The drive unit of a portable tester hangs under a plastic roof from two identical pins, 76 mm apart. It is slid 5.5 mm onto them by hand, many times.

Measure down from the roof's underside. The roof is 2.4 mm thick, has a 2.2 mm hole for each pin, and can be reached from both sides during assembly. The drive's top has a keyhole for each pin: a round end of 6.2 mm and a slot 3.3 mm wide, in a land 1.00 ±0.02 mm thick. The land's upper face must sit at 0.6 mm, in a groove 8 mm wide. Inside the drive there is room down to 3.0 mm.

The drive should slide easily, yet have no more than 0.1 mm of vertical play. A push on its front end can load one pin with 8 N downward. Shops are dusty. We need 3,000 pins a year.

All working faces of this pin are round and lie in a row, so it is turned from bar in one holding. That also keeps the distance between collar and head true, which sets the play. 303 stainless turns well and needs no plating that sliding could wear off.

A collar of 7.5 mm fits the 8 mm groove and is 0.6 mm thick, which puts the land at its level. The neck below, 3.2 mm across, is 1.08 mm long, so the 1.00 mm land has 0.08 mm of play. The land's ±0.02 mm alone takes that to 0.10 mm, so the neck may come out shorter but never longer: it is turned to 1.08 +0/-0.03 mm, which keeps the play between 0.03 and 0.10 mm.

The 5 mm head passes the round end easily and catches the slot on both sides. Its upper edge is chamfered to lead it under the land. 

An M2 thread goes up through the roof to a nut. At 8 N it carries 8/2.07 = 4 MPa. A slot in the head lets a screwdriver hold the pin while the nut is tightened.

The part in build123d (millimetres):

```python
"""Hook pin. Its origin lies in the collar's seat, on the roof's underside (TUNNEL_TOP). z points up, so collar and head lie at negative z."""

from build123d import *

TUNNEL_TOP = 27.3
DRIVE_H = 27
CASE_STEP = 0.5
CASE_WALL = 1
FRAME_PLAY = 0.2
CASE_INSET = CASE_STEP + CASE_WALL
FRAME_Z = (CASE_INSET + 2 * FRAME_PLAY, DRIVE_H - CASE_INSET)
LAND_T = 1
LAND_PLAY = 0.08
LAND_SKIM = 0.2
LAND_Z = (FRAME_Z[1] + LAND_SKIM, FRAME_Z[1] + LAND_SKIM + LAND_T)
HOOK_NECK_D, HOOK_NECK_L, HOOK_HEAD_D, HOOK_HEAD_T, HOOK_COLLAR_D = 3.2, LAND_T + LAND_PLAY, 5, 0.8, 7.5  # hook pins
HOOK_THREAD = 2
HOOK_THREAD_L = 7
HOOK_POINT = 0.25
HOOK_SLOT_W = 0.5
HOOK_SLOT_DEEP = 0.45
CHAMFER = 0.2
LEAD_IN = 0.4  # radial width of the chamfer on the head's upper edge
STANDING = (Align.CENTER, Align.CENTER, Align.MIN)
CUT = Mode.SUBTRACT


def outline(plane, points):
    with BuildSketch(plane) as sketch:
        with BuildLine():
            Polyline(*points, close=True)
        make_face()
    return sketch.sketch


def turned(points, axis=Axis.X, mode=Mode.ADD):
    """Revolves (length, radius) points about x, or (radius, height) points about z."""
    revolve(outline(Plane.XZ, points), axis, mode=mode)


r, neck, collar = HOOK_THREAD / 2, HOOK_NECK_D / 2, LAND_Z[1] - TUNNEL_TOP
head, end, rim = collar - HOOK_NECK_L, collar - HOOK_NECK_L - HOOK_HEAD_T, HOOK_HEAD_D / 2
with BuildPart() as pin:
    turned([(0, HOOK_THREAD_L), (r - HOOK_POINT, HOOK_THREAD_L), (r, HOOK_THREAD_L - HOOK_POINT), (r, 0), (HOOK_COLLAR_D / 2, 0), (HOOK_COLLAR_D / 2, collar), (neck, collar),
            (neck, head), (rim - LEAD_IN, head), (rim, head - CHAMFER), (rim, end + CHAMFER), (rim - CHAMFER, end), (0, end)], Axis.Z)
    with Locations((0, 0, end)):  # a screwdriver holds the pin while its nut is drawn up
        Box(HOOK_COLLAR_D, HOOK_SLOT_W, HOOK_SLOT_DEEP, align=STANDING, mode=CUT)

result = pin.part
```
